Holds the filter inside a robot vacuum's dust bin, and leads the clean air to the bin's outlet.

- Origin: the bin's inner corner where floor, rear wall and outlet wall meet. x runs away from the outlet wall, y away from the rear wall, z up.
- Outlet: a 23 mm hole in the outlet wall, centred at y 19, z 20.
- A foam gasket, 33.8 x 44.6 mm outside, 4 mm wide and 4 mm thick, goes between frame and outlet wall; squeeze it to under 3 mm.
- Stops in the bin push back at x 112.6. The outlet wall leans away from the frame, by 0.6 mm at the gasket's top.
- Filter: pleated pack, 96.6 x 41.8 x 9 mm, potted in; dusty air meets it from the front.
- Room: 36 mm deep in y, and 44.8 mm high under the lid's rim.
- Suction behind a blocked filter: 25 kPa.
- Users take it out and wash it.
- Yearly need: 200,000.

The outlet is at the end of the bin, but the pack needs its whole face open to the dust. So the frame is a flat box along the rear wall: pack in front, an air space behind it, and a deeper chamber at the outlet end.

The air space is 7.8 mm deep. With some 39 mm of height it gives a passage of about 300 mm²; more depth would cost dust room. The end chamber opens 30 x 40 mm, so the 23 mm outlet lies wholly inside it. Its rim carries the gasket. Against the bin's stops the 110.9 mm frame leaves it 112.6 - 110.9 = 1.7 mm at the floor. The frame's draft adds 0.3 mm toward the front and the wall's lean 0.6 mm toward the top: 2.6 mm at the upper front corner, which leaves 0.4 mm for the tolerances of frame and bin. A frame of 110 mm would suit the floor, but leave 3.5 mm at that corner, 0.5 mm too much.

The pack drops into a pocket with 0.1 mm all round for the potting, and rests on a 1.5 mm ledge on three sides. At the outlet end the air's passage cuts the ledge away, and the potting alone holds and seals the pack.

Suction bends the 1.4 mm back wall over 39 mm: 0.7 x 0.025 x 39² / 1.4² = 14 MPa, easy for PC-ABS, which also stands washing. It is moulded, with a slide for the outlet.

A plain box would give users nothing to grip: its back stands 0.1 mm from the bin's wall, and its front is all pleats. So the top wall has a finger lip at x 20 to 40 that reaches 8 mm forward of the pack; it comes out of the mould the same way as the pocket, without another slide. It is 1.1 mm thick at its root, and a finger's pull of 20 N at the middle of its reach bends it to 6 x 20 x 4 / (20 x 1.1²) = 20 MPa.

The model, in build123d:

```python
"""Filter frame, drawn in the robot's axes: the brief's origin lies at x -35.15, y -49.3, z 27.8."""

import math
from functools import cache
from build123d import *

DRAFT = 0.6
REAR_FLOOR = 23.1
REAR_T = 2.5
REAR_TOP = REAR_FLOOR + REAR_T
BIN_Z = (REAR_TOP, 59.1, 75)
VESSEL = 2.2
FILTER = (96.6, 41.8, 9)
FILTER_X = -33.55
FILTER_Y = -49.2
PLENUM = 7.8
FRAME_T = 1.4
FILTER_MOUTH = (34.4, FILTER[1] + 2 * FRAME_T, 1)
FILTER_BOX = 11.5  # long enough to squeeze the gasket at its upper front corner too
LIP = (22.8, 42.8, 8)  # the finger lip: its ends, from the pack's middle toward the outlet, and its reach


def polar(r, angle, centre=(0, 0)):
    return centre[0] + r * math.cos(math.radians(angle)), centre[1] + r * math.sin(math.radians(angle))


def bearing_to(a, b):
    return math.degrees(math.atan2(b[1] - a[1], b[0] - a[0]))


def hull(*discs, grow=0):
    """The outline round discs (x, y, r), given anticlockwise."""
    normals = [bearing_to(a, b) - math.degrees(math.acos((a[2] - b[2]) / math.dist(a[:2], b[:2]))) for a, b in zip(discs, discs[1:] + discs[:1])]
    edges = []
    for k, here in enumerate(discs):
        ahead, start, sweep = discs[(k + 1) % len(discs)], normals[k - 1], (normals[k] - normals[k - 1]) % 360
        edges.append(Edge.make_three_point_arc(*(polar(here[2] + grow, start + sweep * part, here) for part in (0, 0.5, 1))))
        edges.append(Edge.make_line(polar(here[2] + grow, normals[k], here), polar(ahead[2] + grow, normals[k], ahead)))
    return Face(Wire(edges))


def oblong(x0, x1, y0, y1, r=1, grow=0):
    x0, x1 = sorted((x0, x1))
    return hull((x0 + r, y0 + r, r), (x1 - r, y0 + r, r), (x1 - r, y1 - r, r), (x0 + r, y1 - r, r), grow=grow)


def pane(w, h, r, grow=0):
    return oblong(-w / 2, w / 2, -h / 2, h / 2, r, grow)


def prism(outline, z0, z1, draft=DRAFT):
    """The outline lies at z0; the sides lean in toward z1."""
    way = Vector(0, 0, abs(z1 - z0))
    solid = Solid.extrude_taper(outline, way, draft) if draft else Solid.extrude(outline, way)
    return Pos(0, 0, z0) * (solid if z1 > z0 else solid.mirror(Plane.XY))


def facing(angle, z, centre=(0, 0)):
    """A wall's frame: its z points outward at that angle and its y upward."""
    return Plane((*centre, z), x_dir=(*polar(1, angle + 90), 0), z_dir=(*polar(1, angle), 0)).location


def Pad(outline, z0, z1, draft=DRAFT, mode=Mode.ADD):
    """An extrusion with draft."""
    return BasePartObject(prism(outline, z0, z1, draft), mode=mode)


def Pocket(outline, z0, z1, draft=DRAFT):
    """A cut with draft, its mouth at z0."""
    return Pad(outline, z0, z1, draft, Mode.SUBTRACT)


FILTER_Z, FILTER_END = BIN_Z[0] + VESSEL + FILTER_MOUTH[1] / 2, FILTER_X + FILTER_BOX + FILTER[0] + 2 * FRAME_T
FILTER_FACE = FILTER_Y + FRAME_T + PLENUM + FILTER[2]
FILTER_AT = facing(90, FILTER_Z, (FILTER_END - FRAME_T - FILTER[0] / 2, FILTER_Y))
MOUTH_AT = facing(0, FILTER_Z, (FILTER_X, FILTER_Y + FILTER_MOUTH[0] / 2))


def filter_outlet(reach=0):
    """The room in the filter frame's end, and its opening to the room behind the pleats."""
    w, h, _ = FILTER_MOUTH
    box = prism(oblong(1.6 - w / 2, w / 2 - 2.4, 2.4 - h / 2, h / 2 - 2.4), -reach, FILTER_BOX - 1.6, 0.5 * (not reach))
    return MOUTH_AT * (box + prism(oblong(1.7 - w / 2, FRAME_T + PLENUM + 0.3 - w / 2, 2.6 - h / 2, h / 2 - 2.6), 1, FILTER_BOX + 2 * FRAME_T + 0.5, 0.5))


@cache
def make_filter_frame():
    """The pleat pack is potted into its face; the clean air runs behind the pack and leaves by its end."""
    w, h, t = FILTER
    depth = FILTER_FACE - FILTER_Y
    with BuildPart() as frame:
        with Locations(FILTER_AT):
            Pad(pane(w + 2 * FRAME_T, h + 2 * FRAME_T, 1), 0, depth, 0.5)
        with Locations(facing(90, FILTER_Z, (FILTER_X, FILTER_Y))):
            Pad(oblong(-FILTER_BOX - 1, 0, -FILTER_MOUTH[1] / 2, FILTER_MOUTH[1] / 2, 0.5), 0, FILTER_MOUTH[0], 0.5)
        with Locations(FILTER_AT):
            Pocket(pane(w + 0.2, h + 0.2, 0.5), depth, depth - t, 0.5)
            Pocket(pane(w - 2 * FRAME_T, h - 2 * FRAME_T, 0.5), depth - t, FRAME_T, 0.5)
            Pad(oblong(*LIP[:2], h / 2 + 0.12, h / 2 + 1.23, 0.4), depth - 1, depth + LIP[2], 0.5)  # the finger lip carries the top wall on forward
        add(filter_outlet(), mode=Mode.SUBTRACT)
    return frame.part


result = make_filter_frame()
```
